We need the body of a pocket sundial, 300 a year, which stands on a table, carries the dial plate and houses a compass. Heights are from the compass floor: a needle 29 mm long turns at 2.5 mm, and a glass disc 36 mm across and 2 mm thick lies with its underside at 5.2 mm, bedded in putty. The dial plate, 47 mm square and 1.5 mm thick, lies at 11.5 mm, held by four 1.6 x 10 mm wood screws on a 38.5 mm square, each threaded over its last 6 mm. At the centre a steel post is pressed in by a shank 1.5 mm across and 2.5 mm long, and a card 30.5 mm across lies round it, keyed by a round tab 2.4 mm wide centred 15.2 mm to the north. The body must fit a 65 mm square case, stand no higher than 19 mm and weigh at most 40 g. It must not disturb the needle, and there is no money for moulds.

Forty grams and a compass inside point to wood. Beech at about 39 cm³ comes to 27 g, and it takes screws and a pressed post directly. It is routed from a planed block in two set-ups, sanded and painted black.

The block is 59 mm square and 16 mm high. Its 46.6 mm platform lets the plate overhang by 0.2 mm all round, and a ball cutter of 5 mm radius makes the cove below it.

The 31 mm well leaves 1 mm beyond each end of the needle. The glass sits on a ledge in a 37 mm seat, with 0.5 mm all round for putty. A 2.5 mm notch takes the card's tab.

The post's hole is 1.4 mm, for 0.1 mm of interference, and leaves 1.8 mm of wood beneath. The screw pilots are 1.1 mm, opened to 1.7 mm for the first 2.8 mm, where the plain shank sits. They lie 4 mm from the platform's side, two and a half times the screws' diameter; the pilots, and the cove that thickens the wood round the threads, guard against splitting.

CAD program (OpenSCAD, mm):

```openscad
/* Base. Heights are from its underside; the compass floor lies at FLOOR_Z. North is +x. */

$fn = 96;

BASE = 59;
BASE_H = 16;
SHOULDER_H = 10.8;
PLATFORM = 46.6;
COVE_R = 5;
CORNER_R = 1.5;
EDGE_R = 1;
WELL_D = 31;  // compass well
FLOOR_Z = 4.5;
SEAT_D = 37;  // seat of the glass, with room for the putty
LEDGE_Z = 9.7;
NOTCH_D = 2.5;  // at the north of the well; it keys the card
NOTCH_X = 15.2;
PIVOT_HOLE_D = 1.4;
PIVOT_HOLE_DEPTH = 2.7;
PILOT_D = 1.1;
PILOT_DEPTH = 10;
CLEAR_D = 1.7;  // for the screws' plain shanks
CLEAR_DEPTH = 2.8;
SCREW_PITCH = 38.5;

eps = 0.01;

module corner_post() {
    rotate_extrude()
        intersection() {
            square([CORNER_R, SHOULDER_H]);
            translate([-CORNER_R, 0])
                offset(r = EDGE_R) offset(delta = -EDGE_R)
                    square([2 * CORNER_R, SHOULDER_H]);
        }
}

module base() {
    p = BASE / 2 - CORNER_R;
    hull()
        for (x = [-p, p], y = [-p, p])
            translate([x, y, 0]) corner_post();
}

// the cove runs round the foot of the platform
module platform_profile() {
    reach = PLATFORM / 2 + COVE_R;
    side = concat(
        [[PLATFORM / 2, BASE_H]],
        [for (a = [180:3.75:270])
            [reach + COVE_R * cos(a), SHOULDER_H + COVE_R + COVE_R * sin(a)]],
        [[reach, SHOULDER_H - eps]]
    );
    polygon(concat(
        side,
        [for (i = [len(side) - 1:-1:0]) [-side[i][0], side[i][1]]]
    ));
}

module platform() {
    intersection_for (turn = [0, 90])
        rotate([90, 0, turn])
            linear_extrude(PLATFORM + 2 * COVE_R, center = true)
                platform_profile();
}

// drilled down from the top face
module hole(d, depth) {
    translate([0, 0, BASE_H - depth])
        cylinder(d = d, h = depth + eps);
}

difference() {
    union() {
        base();
        platform();
    }

    hole(WELL_D, BASE_H - FLOOR_Z, $fn = 192);
    hole(SEAT_D, BASE_H - LEDGE_Z, $fn = 192);
    hole(PIVOT_HOLE_D, BASE_H - FLOOR_Z + PIVOT_HOLE_DEPTH);
    translate([NOTCH_X, 0, 0])
        hole(NOTCH_D, BASE_H - FLOOR_Z);

    for (x = [-1, 1], y = [-1, 1])
        translate([x * SCREW_PITCH / 2, y * SCREW_PITCH / 2, 0]) {
            hole(PILOT_D, PILOT_DEPTH);
            hole(CLEAR_D, CLEAR_DEPTH);
        }
}
```
